Loose wraps of a coil can wander sideways on the mandrel. We want a removable arm that clamps on one mandrel segment, anywhere along it, and stands beside the coil.

Heights are from the segment's crown. The segment is curved to a radius of 254 mm and 12 mm thick. The inner corners of its two long edges lie 28 mm below the crown and 173 mm apart. Under it, pins reach up to 40 mm from the middle. The coil's side rises to 346 mm. Stay below 420 mm, where a strip guide passes.

A separate cross bar with an M10 hand screw will be joined to your part, 9 to 21 mm above the crown. The screw presses on the crown with 2.5 kN, in the middle of your part's width. The wraps push sideways with about 100 N at the coil's rim. Setters fit and remove the arm by hand. Three go with each machine: 180 a year.

One flat bar of S235, 32 x 8 mm, is bent into an A with two hooks. The hooks catch the segment's edges from below and the screw pushes from above, so the segment needs no holes and the arm can be clamped anywhere.

The 32 mm lie along the spindle, because they resist tipping. The wraps tip the arm with 100 N x 374 mm = 37 N m, and the screw holds it with 2,500 N x 16 mm = 40 N m. At 25 mm it would hold only 31 N m.

The 8 mm are for the hooks. Each takes 1,250 N with a lever of 18.5 mm: 23,100 / 341 mm³ = 68 MPa. At 4 mm it would be about 270 MPa, past yield.

The hooks reach 19 mm under the edges and end 28 mm short of the pins. The top stands at 366 mm, 20 mm past the largest coil. The inside bend radius is 10 mm.

The part in FreeCAD (millimetres):

```python
"""Keeper. y counts from the spindle's axis, where the segment's crown lies at 260.4; z runs along the spindle."""

import math
import FreeCAD as App
import Part
from FreeCAD import Vector

COIL_BORE = 508
SEGMENT_T = 12
SEGMENT_ANGLE = 21
LINK_L = 123
LINK_LEAN = 25
INNER_PIN_R = 98
CROWN = 42
OUTER_PIN_R = INNER_PIN_R + math.sqrt(LINK_L**2 - LINK_LEAN**2)
KEEPER_W = 32
KEEPER_T = 8
KEEPER_R = 622


def outline(points):
    """A closed face through (point, corner radius)."""
    turns = []
    for (before, _), (p, r), (after, _) in zip(points[-1:] + points[:-1], points, points[1:] + points[:1]):
        if r:
            a, b = (before - p).normalize(), (after - p).normalize()
            half = a.getAngle(b) / 2
            middle = (a + b).normalize()
            turns.append([p + a * (r / math.tan(half)), p + middle * (r / math.sin(half) - r), p + b * (r / math.tan(half))])
        else:
            turns.append([p])
    edges = []
    for turn, following in zip(turns, turns[1:] + turns[:1]):
        if len(turn) == 3:
            edges.append(Part.Arc(*turn).toShape())
        edges.append(Part.LineSegment(turn[-1], following[0]).toShape())
    return Part.Face(Part.Wire(edges))


def bent(path, t, width, r):
    """Sheet of thickness t folded along the middle line path, with inside radius r."""
    points, left, right = [Vector(u, v, -width / 2) for u, v in path], [], []
    ways = [(b - a).normalize() for a, b in zip(points, points[1:])]
    for p, a, b in zip(points, ways[:1] + ways, ways + ways[-1:]):
        out = Vector(-a.y - b.y, a.x + b.x, 0) * (t / 2 / (1 + a.dot(b)))
        turn = a.cross(b).z
        bend = abs(turn) > 1e-9
        left.append((p + out, (r + t * (turn < 0)) * bend))
        right.append((p - out, (r + t * (turn > 0)) * bend))
    return outline(left + right[::-1]).extrude(Vector(0, 0, width))


SEGMENT_R = COIL_BORE / 2
HOOK_R = OUTER_PIN_R + CROWN - SEGMENT_R + (SEGMENT_R - SEGMENT_T) * math.cos(math.radians(SEGMENT_ANGLE)) - KEEPER_T / 2
KEEPER_LEG = [(109, HOOK_R), (14, KEEPER_R)]
KEEPER_BEND = 10
KEEPER_PATH = [(s * u, v) for s in (1, -1) for u, v in [(68, HOOK_R), *KEEPER_LEG][::s]]

result = bent(KEEPER_PATH, KEEPER_T, KEEPER_W, KEEPER_BEND)
Part.show(result)
```
